This housing covers a robot vacuum's right wheel drive. Datum: robot's centre on the floor, x outward, y forward, z up.

The mudguard (radius 36 about y −7, z 33; x 110 to 131) stops against it from below. The gear arm's case reaches x 146.1, z 61.6, and its finger for the hanging switch (x 126.5 to 130.8) reaches z 68.6 as it swings; its 28 mm motor points inward at y 42, z 49. When the arm has dropped, its spring lever (x 137 to 146, up to z 72.5 as it swings) must stop at y 27. A 10 N spring, 6.4 mm thick, runs from that lever to an anchor at x 139.5, y −26, z 68.5. Two microswitches, 5.8 thick, have holes 6.5 apart: one stands at x 126, y 69, z 41, one hangs at x 124.7, y 22.9, z 69. Keep the pivot pin (y 42, z 26.5) from passing x 149.7. Chassis bosses for 2.9 mm screws at z 31: (114, 64), (119, −52), (141, −36). The chassis wall, its inside at radius 159 about y −4, passes the front outer corner up to z 48, and the top shell's wall, its inside at radius 158, from there to the ceiling. The ceiling is z 73. 30,000 a year.

It is a thin box with many small seats and light loads, so I mould it in ABS, 1.8 to 1.9 mm thick, open downward.

The roof has two levels. Over the tyre and the arm's finger its inside is at z 69, exactly the mudguard's top, so it is the upper stop. Over the gear arm's case it is at 62.3, which leaves room for the spring to lie on top, under the ceiling. A slot in the lower roof lets the spring lever through, and its rear end at y 27 is the lower stop.

The spring's post is 4.4 mm thick. The hook pulls 4.4 mm above its root: 10 × 4.4 = 44 N mm, or about 5 MPa, low enough for a lasting load.

Pegs carry both switches, one on a shelf in front, one under the roof. A small tongue with its face at x 149.7 keeps the pivot pin in. The motor's window and the open front corner are shaped so that the mould's halves shut on each other there, without slides.

The part in CadQuery (millimetres):

```python
"""Right wheel housing. It is drawn as the left one, with y rearward, and mirrored at the end, so that y points forward."""

import math
import cadquery as cq

THIN = 1.8
DRAFT = 0.5
SHUT_OFF = 3  # draft on the edges of notches, where the halves of a mould shut on each other
THIN_COVE = THIN / 2
CLEAR = 3.2
CEILING = 73
BUMP_SWITCH = (126, -69, 41)

TYRE_D = 66
AXLE = (7, TYRE_D / 2)
PIVOT = (-42, 26.5)
PIVOT_BORE = 3.1
PIVOT_STEPS = [(PIVOT_BORE - 0.06, -7.5, 19.5), (4.4, 19.5, 20.5)]  # the loose pin, which the wheel housing keeps in: diameter, from, to
ARM_X = 129
MUDGUARD_R = 36
HOUSING_TYRE, HOUSING_ARM = (108.3, 131.6, -57.5, 45.2), (120, 146.6, -57.5, 29)
HOUSING_Z, HOUSING_STEP, HOUSING_FEET = 31, 62.3, [(114, -64), (119, 52), (141, 36)]
SPRING_X = 139.5
SPRING_POST = (26, 68.5)
SPRING_PEG_D = 4.3
STOP_Y = -27
DROP_SWITCH = (124.7, -22.9, AXLE[1] + MUDGUARD_R)
SWITCH_PITCH = 6.5
SWITCH_T = 5.8


def grown(outline, by):
    x0, x1, y0, y1 = outline
    return x0 - by, x1 + by, y0 - by, y1 + by


def block(outline, z0, z1, draft=0):
    """A rectangle (x0, x1, y0, y1), true to size at z0, extruded to z1; its walls lean in by the draft."""
    x0, x1, y0, y1 = outline
    return (
        cq.Workplane("XY", origin=((x0 + x1) / 2, (y0 + y1) / 2, z0))
        .rect(x1 - x0, y1 - y0)
        .extrude(z1 - z0, taper=draft)
    )


def lean(height, draft=DRAFT):
    return height * math.tan(math.radians(draft))


def coved(outline, mouth, floor, r, draft=DRAFT):
    """The room of a pocket, rounded where its walls meet each other and its floor."""
    x0, x1, y0, y1 = outline
    plan = cq.Sketch().rect(x1 - x0, y1 - y0).vertices().fillet(r + 0.1 + lean(floor - mouth, draft))
    return (
        cq.Workplane("XY", origin=((x0 + x1) / 2, (y0 + y1) / 2, mouth))
        .placeSketch(plan)
        .extrude(floor - mouth, taper=draft)
        .faces(">Z")
        .edges()
        .fillet(r)
    )


def switch_pegs(x, y, z0, z1):
    return (
        cq.Workplane("XY", origin=(x, y, z0))
        .pushPoints([(-SWITCH_PITCH / 2, 0), (SWITCH_PITCH / 2, 0)])
        .circle(1)
        .extrude(z1 - z0)
    )


roof, (sx, sy, sz), head = AXLE[1] + MUDGUARD_R, BUMP_SWITCH, ARM_X + PIVOT_STEPS[1][2]
step_top = HOUSING_STEP + THIN

housing = block(grown(HOUSING_ARM, THIN + 0.1), HOUSING_Z, step_top, DRAFT).union(
    block(grown(HOUSING_TYRE, THIN + 0.1), HOUSING_Z, roof + THIN, DRAFT)
)

# cove between the roof over the arm and the side of the tyre's housing
step_edge = (
    HOUSING_TYRE[1] + THIN + 0.1 - lean(step_top - HOUSING_Z),
    (HOUSING_ARM[2] + HOUSING_ARM[3]) / 2,
    step_top,
)
housing = housing.edges(cq.selectors.NearestToPointSelector(step_edge)).fillet(THIN_COVE)

feet = (
    cq.Workplane("XY", origin=(0, 0, HOUSING_Z))
    .pushPoints([(x, y + (3 if y < 0 else -3)) for x, y in HOUSING_FEET])
    .slot2D(14, 8, 90)
    .extrude(2)
)
housing = (
    housing.union(feet)
    .union(block((sx - 6.4, sx + 6.4, sy - 3, HOUSING_TYRE[2] - 0.5), sz - 2.4, sz))  # shelf of the bump switch
    .union(block((HOUSING_ARM[1] + 1, head + 1.6, PIVOT[0] - 2, PIVOT[0] + 3), HOUSING_Z, HOUSING_Z + 2))
    .union(block((head + 0.2, head + 1.6, PIVOT[0] - 2, PIVOT[0] + 3), HOUSING_Z, PIVOT[1] - 1.5, DRAFT))  # keeps the pivot pin in
)

housing = housing.cut(coved(HOUSING_ARM, HOUSING_Z, HOUSING_STEP, THIN_COVE)).cut(
    coved(HOUSING_TYRE, HOUSING_Z, roof, THIN_COVE)
)

# seat of the drop switch
seat = (DROP_SWITCH[0] - 6.55, DROP_SWITCH[0] + 6.55, DROP_SWITCH[1] - 5.7, DROP_SWITCH[1] + 2.3)
housing = housing.cut(block(seat, roof - THIN_COVE, roof))

# window for the motor and the drop switch's leads
housing = housing.cut(block((104, 111.5, HOUSING_TYRE[2], -10), HOUSING_Z, roof - 1, SHUT_OFF))

# corner left open beside the chassis wall, wider towards the top
corner = grown((134.8, 160, -70, -47), lean(CEILING - HOUSING_Z, SHUT_OFF))
housing = housing.cut(block(corner, CEILING, HOUSING_Z, SHUT_OFF))

housing = housing.cut(block((134.8, HOUSING_ARM[1] - 0.3, -50, STOP_Y), HOUSING_STEP - 1, roof))  # for the spring lever

spring_peg = (
    cq.Workplane("XY", origin=(SPRING_X, SPRING_POST[0], HOUSING_STEP + 1))
    .circle((SPRING_PEG_D + 0.1) / 2)
    .extrude(CEILING - 0.4 - HOUSING_STEP - 1, taper=DRAFT)
)
housing = (
    housing.union(switch_pegs(sx, sy, sz, sz + SWITCH_T + 1))
    .union(switch_pegs(*DROP_SWITCH[:2], roof, roof - SWITCH_T - 1))
    .union(spring_peg)
)

foot_holes = cq.Workplane("XY", origin=(0, 0, HOUSING_Z)).pushPoints(HOUSING_FEET).circle(CLEAR / 2).extrude(2)
housing = housing.cut(foot_holes)

result = housing.mirror("XZ")
```
